At 3,000 a year, we need the topmost of three stacked pistons that open a gas valve by 0.35 mm: it carries the closing spring, ends the lift against the cylinder's ceiling and passes pilot air down to the others. Heights are from the floor of its 23 mm chamber, with the valve open: the hollow rod of the piston below, 5.94 mm outside and 2 inside, ends at 0.7; the ceiling is at 19.5, and a 6 mm hole, chamfered 0.3 at its mouth, continues from there to 22.2, where the air enters. The spring is 14 mm outside and 9 inside, and needs 15.3 mm of length under the ceiling, where it gives 340 N; air at 4.2 to 6.2 bar (up to 700 N) and the valve's gas and domed diaphragm (105 N) lift the stack. Air must also get under this piston, but not into the vented spring space; the O-rings are 20 x 1.5 and 4.2 x 1 mm, in dry air at 5 to 50 °C.

One hub does two jobs here. At 8.6 across it guides the spring with 0.2 play a side, and its shoulder meets the ceiling 18.8 above the piston's underside, which ends the lift. Between the chamfers, 16 mm² of shoulder carry what the lift has over the spring: (700 + 105 - 340) N / 16 mm² = about 29 MPa. Aluminium 6061-T6 bears that easily, and the part stays dry, so it is turned from bar and anodised.

A 2 mm bore runs right through for the air. The rod below would close it off from this chamber, so a groove 1.5 wide and 0.8 deep is milled across the underside. It is 11.5 long and opens well outside the 5.94 rod.

Above the hub, a 5.94 rod with an O-ring keeps supply air out of the vented spring space. It ends 0.2 short of its hole's end, so that only the shoulder stops. Both O-rings are squeezed by 13%.

CAD program (FreeCAD, mm):

```python
"""Upper piston. Its hub guides the spring, and stops the lift on the cylinder's ceiling.

Heights are from the top face of the valve's body, 17.4 below the floor of the piston's chamber.
"""

import FreeCAD as App
import Part
from FreeCAD import Vector

EDGE = 0.3
PLAY = 0.06
SPRING_FITTED = 15.3  # 340 N open, 310 N shut; 10 bar of gas and the valve's domed diaphragm push back with 105 N
SPRING_GUIDE = 8.6
BORE = 23
BASE_TOP = 9
STAGE = 6.4
WALL_T = 2
PISTON_T = 3.5
PISTON_GAP = 0.7
ROD_D = 6
ROD_END = 2.5
AIR_D = 2
SLOT_W = 1.5
FEED_L = 10
FEED_DEPTH = 0.8
BASE_FLOOR = BASE_TOP - STAGE + WALL_T
UPPER_Z = BASE_FLOOR + PISTON_GAP + 2 * STAGE
CEILING = UPPER_Z + PISTON_T + SPRING_FITTED
ROD_TOP = CEILING + ROD_END
PISTON_SEAL, ROD_SEAL = (20.4, 1.9), (4.26, 1.3)  # root, width
ROD_SEAL_Z = CEILING + 1.2


def turned(z, outside, inside, edge=EDGE):
    """Revolves steps of (diameter, top[, chamfer]) that rise from z, and chamfers their outer corners."""
    def corners(steps):
        tops = [z] + [s[1] for s in steps]
        return [(Vector(d / 2, 0, h), c[0] if c else edge) for (d, top, *c), low in zip(steps, tops) for h in (low, top)]

    ring = corners(outside) + corners(inside)[::-1]
    points = []
    for (a, _), (b, size), (c, _) in zip(ring[-1:] + ring, ring, ring[1:] + ring):
        if size and (b - a).cross(c - b).y < 0:
            size = min(size, 0.45 * (a - b).Length, 0.45 * (c - b).Length)
            points += [b + (a - b).normalize() * size, b + (c - b).normalize() * size]
        else:
            points.append(b)
    section = Part.Face(Part.makePolygon(points + points[:1]))
    return section.revolve(Vector(0, 0, 0), Vector(0, 0, 1), 360)


def grooved(d, seal, z, top):
    """A step of diameter d with an O-ring's groove at z."""
    root, width = seal
    return [(d, z - width / 2, 0.15), (root, z + width / 2), (d, top, 0.15)]


def slot(length, width, z, depth):
    """A milled groove along x, down from z, with length between the centres of its round ends."""
    x, r, low = length / 2, width / 2, z - depth
    waste = Part.Wire([
        Part.LineSegment(Vector(-x, -r, low), Vector(x, -r, low)).toShape(),
        Part.Arc(Vector(x, -r, low), Vector(x + r, 0, low), Vector(x, r, low)).toShape(),
        Part.LineSegment(Vector(x, r, low), Vector(-x, r, low)).toShape(),
        Part.Arc(Vector(-x, r, low), Vector(-x - r, 0, low), Vector(-x, -r, low)).toShape(),
    ])
    return Part.Face(waste).extrude(Vector(0, 0, depth))


def piston(z):
    return grooved(BORE - 2 * PLAY, PISTON_SEAL, z + PISTON_T / 2, z + PISTON_T)


def rod(z, top):
    return grooved(ROD_D - PLAY, ROD_SEAL, z, top)


def feed(z):
    """A groove in a piston's underside lets the air out of the hollow rod that it stands on."""
    return slot(FEED_L, SLOT_W, z + FEED_DEPTH, FEED_DEPTH)


p = turned(UPPER_Z, [*piston(UPPER_Z), (SPRING_GUIDE, CEILING), *rod(ROD_SEAL_Z, ROD_TOP)], [(AIR_D, ROD_TOP, 0)])
p = p.cut(feed(UPPER_Z))

result = p
Part.show(result)
```
